Please design the vessel of a throwaway PCR set, 2,000,000 a year. Datum: centre in plan, heights from the well tips.

- 96 wells, 12 along x and 8 along y, at 9 mm pitch, each at least 0.2 ml to the brim.
- They seat in block holes: 17° included cone, 6.0 mm across at height 11 mm. Heat must cross quickly.
- Well tops at 15.5 mm. A polypropylene-faced sheet is fused there at 175 °C under 600 N. It beds down 0.2 mm round the weld and must touch nothing else. The weld peels at 0.9 N/mm and must hold 2 bar.
- The sheet covers x -60 to 62 and y ±40, with a 5 mm corner cut at (-60, 40) beside well A1.
- A nest supports the part between the wells, above height 11 mm.

Service is -20 to 110 °C with aqueous nucleic acid samples. While the wells are hot, the cycler's lid backs the sheet over every mouth, with 300 N in all.

The sheet's face is polypropylene, so the plate is too: the two fuse, and the medical grade suits the sample. At this volume it is injection moulded.

A 120 x 80 x 0.8 mm deck joins the wells, with its top at 15.0 mm. Each rim rises 0.5 mm above it, so a sheet that beds down 0.2 mm still clears the deck by 0.3 mm. The land runs from 5.8 to 6.8 mm diameter. At 2 bar the weld's edge carries 0.2 x 5.8 / 4 = 0.29 N/mm, a third of its strength. That margin is for a cool weld: heat softens polypropylene, so hot wells rely on the cycler's lid to back the sheet. The lid doesn't carry it all: at 2 bar the 96 mouths, 26.4 mm² each, push up with 96 x 0.2 x 26.4 = 507 N against its 300 N. The other 207 N, shared by 96 weld edges of 18.2 mm, puts 0.12 N/mm on the hot weld. A peel test at 110 °C has yet to show that it bears this.

Cone walls are 0.25 mm for heat, and the round bottom is 0.5 mm. The bore narrows from 5.5 to 5.4 mm, which is draft for the core pins. Trapped air leaves through a mould split round each tip, a 0.05 mm step.

The deck's corner at A1 is cut 5 mm to match the sheet. A well holds 0.238 ml to the brim.

CAD program (FreeCAD, mm):

```python
"""Plate."""

import FreeCAD as App
import Part
from FreeCAD import Vector
from math import atan2, cos, radians, sin, tan

PITCH, COLUMNS, ROWS = 9, 12, 8  # 96-well microplate pattern
HEIGHT = 15.5  # low profile, from the well tips to the rims
DECK_L, DECK_W, DECK_T, DECK_R = 120, 80, 0.8, 3  # the far right corner is rounded like the near ones
CUT_CORNER = 5  # marks well A1, as the microplate standard has it
LABEL_L, LABEL_W, LABEL_DEPTH, LABEL_MARGIN = 38, 4, 0.1, 1  # label field
SHOULDER_D, CONE_ANGLE, CONE_L = 6, 17, 11  # the cone of a 0.2 ml PCR tube, for standard cycler blocks
WALL, BOTTOM_T = 0.25, 0.5  # of the cone and its round bottom
VENT_STEP = 0.05  # the ring round each tip, where the mould is split to let the air out
NECK_D = 6.2  # where a well meets the deck's underside
BORE_FOOT_D, BORE_D, MOUTH_D = 5.4, 5.5, 5.8  # the bore has draft, and its lead-in guides pipette tips
RIM_D, LAND_D, RIM_H = 7, 6.8, 0.5  # the sealant fuses to the land on top of each rim
ROOT = 0.2
DECK_TOP = HEIGHT - RIM_H
DECK_UNDER = DECK_TOP - DECK_T
CONE_HALF = radians(CONE_ANGLE / 2)
TIP_R = (SHOULDER_D / 2 / tan(CONE_HALF) - CONE_L) / (1 / sin(CONE_HALF) - 1)  # the ball that closes the cone
WELLS = [Vector((i - (COLUMNS - 1) / 2) * PITCH, (j - (ROWS - 1) / 2) * PITCH, 0)
         for i in range(COLUMNS) for j in range(ROWS)]


def bowl(bottom, end):
    """Arc that leaves the well's axis level at bottom and rises to end."""
    rise = end.z - bottom.z
    radius = (end.x ** 2 + rise ** 2) / (2 * rise)
    half = atan2(rise, end.x)
    middle = bottom + Vector(radius * sin(half), 0, radius * (1 - cos(half)))
    return Part.Arc(bottom, middle, end).toShape()


def chamfered(before, corner, after):
    """The two points that replace a corner of the section."""
    return [corner + (p - corner).normalize() * ROOT for p in (before, after)]


outward = Vector(cos(CONE_HALF), 0, -sin(CONE_HALF))
cone_start = Vector(0, 0, TIP_R) + outward * TIP_R
shoulder, dome_end = Vector(SHOULDER_D / 2, 0, CONE_L), cone_start - Vector(VENT_STEP, 0, VENT_STEP)
floor_r = TIP_R - (WALL - BOTTOM_T * sin(CONE_HALF)) / (1 - sin(CONE_HALF))
floor_end = Vector(0, 0, BOTTOM_T + floor_r) + outward * floor_r
bore_foot = Vector(BORE_FOOT_D / 2, 0, floor_end.z + (BORE_FOOT_D / 2 - floor_end.x) / tan(CONE_HALF))
neck, rim_root, collar = Vector(NECK_D / 2, 0, DECK_UNDER), Vector(RIM_D / 2, 0, DECK_TOP), RIM_D / 2 + 2 * ROOT
collar_under, collar_top = Vector(collar, 0, DECK_UNDER), Vector(collar, 0, DECK_TOP)
land = Vector(LAND_D / 2, 0, HEIGHT)
tip, floor = Vector(0, 0, 0), Vector(0, 0, BOTTOM_T)

wall = Part.makePolygon(
    [dome_end, cone_start, shoulder]
    + chamfered(shoulder, neck, collar_under)
    + [collar_under, collar_top]
    + chamfered(collar_top, rim_root, land)
    + [land, Vector(MOUTH_D / 2, 0, HEIGHT), Vector(BORE_D / 2, 0, DECK_TOP), bore_foot, floor_end])
section = Part.Wire([bowl(tip, dome_end)] + wall.Edges
                    + [bowl(floor, floor_end), Part.LineSegment(floor, tip).toShape()])
well = Part.Face(section).revolve(Vector(0, 0, 0), Vector(0, 0, 1), 360)

deck = Part.makeBox(DECK_L, DECK_W, DECK_T, Vector(-DECK_L / 2, -DECK_W / 2, DECK_UNDER))
deck = deck.makeChamfer(CUT_CORNER, [e for e in deck.Edges if e.BoundBox.ZLength > DECK_T / 2
                                     and e.CenterOfMass.x < 0 < e.CenterOfMass.y])
deck = deck.makeFillet(DECK_R, [e for e in deck.Edges if e.BoundBox.ZLength > DECK_T / 2
                                and not e.CenterOfMass.x < 0 < e.CenterOfMass.y])
holes = [Part.makeCylinder(collar, DECK_T, p + Vector(0, 0, DECK_UNDER)) for p in WELLS]
label = Part.makeBox(LABEL_W, LABEL_L, LABEL_DEPTH,
                     Vector(-DECK_L / 2 + LABEL_MARGIN, -LABEL_L / 2, DECK_TOP - LABEL_DEPTH))
deck = deck.cut(holes + [label])

plate = deck.multiFuse([well.translated(p) for p in WELLS]).removeSplitter()

result = plate
Part.show(result)
```
